We need the fixed pivot for the swinging lever of a window regulator. It also anchors the inner end of the spiral spring that helps lift the glass.

Measure from the front face of the 1 mm high boss that the base plate has round the pivot. The plate is 1.5 mm thick there; the hole in it is yours to set. Two stacked levers with 16 mm bores turn on the pivot, their top face at 6.3 mm. They must not lift off, and want about 0.4 mm of end play. Above them sits the spring, a strip 2 mm thick and 15 mm wide, between 8.7 and 23.7 mm. Its first turn has an inside radius of 7 mm, and its end can be led straight across the axis.

The levers push sideways with up to about 1,200 N, and the spring twists the pivot with up to 8.3 Nm. The pivot must never turn or work loose. It is greased once, inside a wet door. Quantity: 20,000 a year.

The spring's 8.3 Nm could work a round tail loose, so the tail is a 10.8 mm square in an 11 mm square hole, riveted over behind the plate to 17 mm across. That needs soft metal. I use cold-heading steel C10C: the header extrudes post and tail and upsets the flange, a saw cuts the slot, and zinc plating follows.

The journal is 15.75 mm, 0.25 under the bores. It also leaves a shoulder at least 0.5 mm wide beyond the square hole's rounded corners, which seats on the plate all round.

A 19 mm flange starts at 6.7 mm, giving 0.4 mm of end play over the levers. It is 2 mm thick, so its top carries the spring at 8.7 mm.

The post above is 12 mm across, 1 mm clear of the first turn. A 2.3 mm slot runs right across it for the full 15 mm, so the strip bears on both halves of the post.

The model, in CadQuery:

```python
"""Pivot stud. Its slot lies along x.

The boss's front face, from which the brief measures, is at z = BOSS_H:
heights here are 1 mm more than in the brief.
"""

import cadquery as cq

PLATE_T = 1.5
BOSS_H = 1
SHEET_T = 3
SEAT_RELIEF = 0.3  # gap between the two levers at the pivot
SECTOR_Z = BOSS_H
SECTOR_TOP = SECTOR_Z + SHEET_T
ARM_Z = SECTOR_TOP + SEAT_RELIEF
ARM_TOP = ARM_Z + SHEET_T
PIVOT_BORE = 16
RIVET_PLAY, RUNNING_PLAY, END_PLAY = 0.2, 0.25, 0.4
POST_D = 12
PIVOT_FLANGE_D = 19
PIVOT_FLANGE_H = 2
SLOT_W = 2.3
PIVOT_SQUARE, SQUARE_R, PIVOT_UPSET_D = 11, 1.5, 17
UPSET_H = 1.5
STRIP_W = 15
SPIRAL_Z = ARM_TOP + END_PLAY + PIVOT_FLANGE_H


def pivot_body():
    """Journal, flange and spring post."""
    journal_d = PIVOT_BORE - RUNNING_PLAY
    neck = SPIRAL_Z - PIVOT_FLANGE_H
    journal = (
        cq.Workplane("XY", origin=(0, 0, BOSS_H))
        .circle(journal_d / 2)
        .extrude(neck - BOSS_H)
        .faces("<Z").edges().fillet(0.2)
    )
    flange = (
        cq.Workplane("XY", origin=(0, 0, neck))
        .circle(PIVOT_FLANGE_D / 2)
        .extrude(PIVOT_FLANGE_H)
        .edges("%CIRCLE").fillet(0.3)
    )
    post = (
        cq.Workplane("XY", origin=(0, 0, SPIRAL_Z))
        .circle(POST_D / 2)
        .extrude(STRIP_W)
        .faces(">Z").edges().fillet(0.5)
    )
    reach = journal_d / 2 + 0.5
    neck_edge = cq.selectors.BoxSelector(
        (-reach, -reach, neck - 0.1), (reach, reach, neck + 0.1), boundingbox=True
    )
    return journal.union(flange).edges(neck_edge).fillet(0.2).union(post)


square = PIVOT_SQUARE - RIVET_PLAY
shank = (
    cq.Workplane("XY", origin=(0, 0, BOSS_H))
    .rect(square, square)
    .extrude(-PLATE_T)
    .edges("|Z").fillet(SQUARE_R)
)
upset = (
    cq.Workplane("XY", origin=(0, 0, BOSS_H - PLATE_T))
    .circle(PIVOT_UPSET_D / 2)
    .extrude(-UPSET_H)
    .faces("<Z").edges().fillet(0.8)
)
slot = cq.Workplane("XY", origin=(0, 0, SPIRAL_Z)).box(
    PIVOT_FLANGE_D, SLOT_W, STRIP_W, centered=(True, True, False)
)

result = pivot_body().union(shank).union(upset).cut(slot)
```
